At the bottom of its stroke, a robot's 20 mm vertical shaft lands a collar on a urethane ring, 34 mm outside and 24.2 mm inside. This part carries that ring clear of the turning nut below. It rests on four round posts with M4 screws, on a 64 mm circle about the shaft at 90°, 150°, 210° and 270° from +x. Taking the posts' tops as zero, the nut's 40 mm body ends at −1 mm and its 24 mm neck at +3 mm. Toward +x a cover leaves a radius of at least 22.5 mm. The drive can press with 400 N; it is dry inside the cover, and 60 are made a year. The shaft and all it carries come to about 5 kg and move at up to 1.3 m/s; the controller slows them before they reach the ring, which is 6 mm thick.

A flat plate is enough here, laser-cut from 5 mm S235 and zinc-plated.

The 26 mm bore passes the nut's neck with 1 mm all round. The neck ends 2 mm below the plate's upper face, so it can't touch the ring, which still bears on a band 4 mm wide.

All four posts stand at or behind the shaft's axis. The outline is therefore a rectangle round them, with 6 mm from each screw's centre to the edge, plus a round nose of 21 mm radius that stays clear of the cover.

The weakest section runs through the bore, where 8 mm of nose and 20.7 mm of rear strip remain. If only the two outer posts carried the 400 N, it would see 4,540 N mm / 120 mm³ = 38 MPa. S235 yields at 235 MPa, so the plate bears about 2,470 N, six times the drive's push.

A landing at full speed can exceed that. 5 kg at 1.3 m/s bring 4.2 J, and to stop them within 2,470 N the ring would have to give 2 × 4,225 N mm / 2,470 N = 3.4 mm, over half its thickness; the turning nut's own energy comes on top. The plate may then bend toward the nut, 1 mm below it, so after such a landing it must be checked, and replaced if bent.

The model, in build123d:

```python
"""Stop plate. Stands on four posts about the shaft; z = 0 is the posts' tops."""

import math
from build123d import *

CLEAR = {3: 3.4, 4: 4.5, 5: 5.5, 6: 6.6, 8: 9, 10: 11}


def polar(radius, angle, centre=(0, 0)):
    return centre[0] + radius * math.cos(math.radians(angle)), centre[1] + radius * math.sin(math.radians(angle))


def bolt_circle(count, pcd, start=0, centre=(0, 0)):
    return [polar(pcd / 2, start + 360 * k / count, centre) for k in range(count)]


NUT_PCD = 64
NUT_SCREWS = bolt_circle(6, NUT_PCD, 30)
STOP_PLATE_T = 5
STOP_PLATE_NOSE = 21
STOP_PLATE_BORE = 26
STOP_PLATE_EDGE = 6
STOP_POSTS = NUT_SCREWS[1:5]
UPRIGHT = (Align.CENTER, Align.CENTER, Align.MIN)


def post(d, z0, z1, at=((0, 0),), mode=Mode.ADD):
    with Locations(*[(x, y, min(z0, z1)) for x, y in at]):
        Cylinder(d / 2, abs(z1 - z0), align=UPRIGHT, mode=mode)


def drill(d, z0, z1, at=((0, 0),)):
    post(d, z0, z1, at, Mode.SUBTRACT)


rear, half = STOP_POSTS[1][0] - STOP_PLATE_EDGE, NUT_PCD / 2 + STOP_PLATE_EDGE
with BuildPart() as plate:
    with BuildSketch():
        with Locations(((rear + STOP_PLATE_EDGE) / 2, 0)):
            RectangleRounded(STOP_PLATE_EDGE - rear, 2 * half, STOP_PLATE_EDGE)
        Circle(STOP_PLATE_NOSE)
    extrude(amount=STOP_PLATE_T)
    drill(STOP_PLATE_BORE, 0, STOP_PLATE_T)
    drill(CLEAR[4], 0, STOP_PLATE_T, STOP_POSTS)

result = plate.part
```
